A depth camera has to look down at the asparagus bed from a mast on the robot's side. I need the piece between them.

Take the midpoint of the mast's two M5 threads as datum; they lie level, 18 mm apart, in its flat outer face. The mast is 40 mm wide.

- Camera: 90 x 25 x 25 mm, 75 g, with two M3 threads 45 mm apart in its back.
- The middle of its back belongs 66 mm to the right of the datum seen from the hull, 48 mm below it and 23 mm out from the mast's face.
- It looks away from the hull, 65° below level.
- A crate is lifted straight up behind the mast. Its side is 32 mm behind the mast's outer face.

Assume that someone knocks the camera with 50 N toward or away from the hull. It works in rain and sun, 20 a year.

The tilt is fixed, so a bend can set it and nothing has to be adjusted. I cut the bracket from 3 mm 5052-H32 aluminium and fold it twice, then tumble and powder-coat it.

A web 38 mm high lies on the mast and runs sideways. From it a tongue 64 mm wide hangs down and turns outward through 115°, which aims the camera 65° below level. Two 3.4 mm holes take the camera's screws, and two of 5.5 mm the mast's.

The 50 N knock bends the web most at the nearer mast screw, 57 mm sideways from the camera's middle: 50 x 57 / ((38 - 5.5) x 3² / 6) = 58 MPa. The camera's middle also hangs 59 mm below the screws, so the knock twists the web, which is only 32 mm high at the notch beside the lip: 3 x 50 x 59 / (32 x 3²) = 31 MPa of shear. Even if both met in one place they would make √(58² + 3 x 31²) = 79 MPa, half of the 160 MPa that 5052-H32 bears at least before it yields. Beyond the mast the top edge is folded back as a lip, which stiffens the free part. It reaches 18 mm behind the web, so the crate still passes with 14 mm to spare, and it starts 2 mm beside the mast.

Two more 5.5 mm holes lie in the free part of the web.

CAD program (CadQuery, mm):

```python
"""Camera bracket, drawn where it sits on the robot: the datum between the mast's threads is at (290, 332, 641).
x points to the right seen from the hull, y away from the hull, z up."""

import math
import cadquery as cq

SIDES = (1, -1)

CLEAR = {2: 2.4, 3: 3.4, 4: 4.5, 5: 5.5, 6: 6.6, 8: 9}
HALF_WIDTH = 312
MAST = (40, 20, 1.5)
MAST_X = 290
MAST_HOLE_PITCH = 18
MAST_HOLES_Z = (641, 661)
MAST_BACK_Y = HALF_WIDTH + MAST[1]
CAMERA_SHEET = 3
BRACKET_X, BRACKET_Z, BRACKET_HOLES_X, BRACKET_LIP = (247, 371), (620, 658), (331, 349), 18
CAMERA_X, CAMERA_BEND_Z, CAMERA_TILT, CAMERA_HOLES = 356, 592, 65, 45
LEG_WIDTH, LEG_LENGTH = 64, 26

top, lip_end = BRACKET_Z[1], MAST_X + MAST[0] / 2 + 2
x0, x1 = BRACKET_X
leg, bend = (CAMERA_X - LEG_WIDTH / 2, CAMERA_X + LEG_WIDTH / 2), top - 2 * CAMERA_SHEET

# web, with the holes for the mast and the bracket
mast_holes = [(x, MAST_HOLES_Z[0]) for x in (*BRACKET_HOLES_X, *(MAST_X + s * MAST_HOLE_PITCH / 2 for s in SIDES))]
web = (
    cq.Workplane("XZ", origin=(0, MAST_BACK_Y, 0))
    .polyline([
        (leg[1], CAMERA_BEND_Z), (leg[0], CAMERA_BEND_Z), (leg[0], BRACKET_Z[0]), (x0, BRACKET_Z[0]), (x0, top),
        (lip_end - 3, top), (lip_end - 3, bend), (x1, bend), (x1, BRACKET_Z[0]), (leg[1], BRACKET_Z[0]),
    ])
    .close()
    .pushPoints(mast_holes)
    .circle(CLEAR[5] / 2)
    .extrude(-CAMERA_SHEET)
)

# lip along the top, bent towards the hull
lip_width, lip_length = x1 - lip_end, BRACKET_LIP - CAMERA_SHEET
lip_axis = ((lip_end + x1) / 2, MAST_BACK_Y - CAMERA_SHEET, bend)  # on the bend's axis
lip_bend = (
    cq.Workplane("XY", origin=lip_axis)
    .moveTo(0, 1.5 * CAMERA_SHEET)
    .rect(lip_width, CAMERA_SHEET)
    .revolve(90, (0, 0, 0), (1, 0, 0))
)
lip = (
    cq.Workplane("XY", origin=lip_axis)
    .workplane(offset=CAMERA_SHEET)
    .moveTo(0, -lip_length / 2)
    .rect(lip_width, lip_length)
    .extrude(CAMERA_SHEET)
)

# tilted leg for the camera, bent away from the hull
leg_axis = (CAMERA_X, MAST_BACK_Y + 2 * CAMERA_SHEET, CAMERA_BEND_Z)  # on the bend's axis
tilt = math.radians(CAMERA_TILT)
leg_plane = cq.Plane(origin=leg_axis, xDir=(1, 0, 0), normal=(0, math.cos(tilt), -math.sin(tilt)))
leg_bend = (
    cq.Workplane("XY", origin=leg_axis)
    .moveTo(0, -1.5 * CAMERA_SHEET)
    .rect(LEG_WIDTH, CAMERA_SHEET)
    .revolve(180 - CAMERA_TILT, (0, 0, 0), (1, 0, 0))
)
camera_leg = (
    cq.Workplane(leg_plane)
    .workplane(offset=CAMERA_SHEET)
    .moveTo(0, -LEG_LENGTH / 2)
    .rect(LEG_WIDTH, LEG_LENGTH)
    .pushPoints([(s * CAMERA_HOLES / 2, -16) for s in SIDES])
    .circle(CLEAR[3] / 2)
    .extrude(CAMERA_SHEET)
)

result = web.union(lip_bend).union(lip).union(leg_bend).union(camera_leg)
```
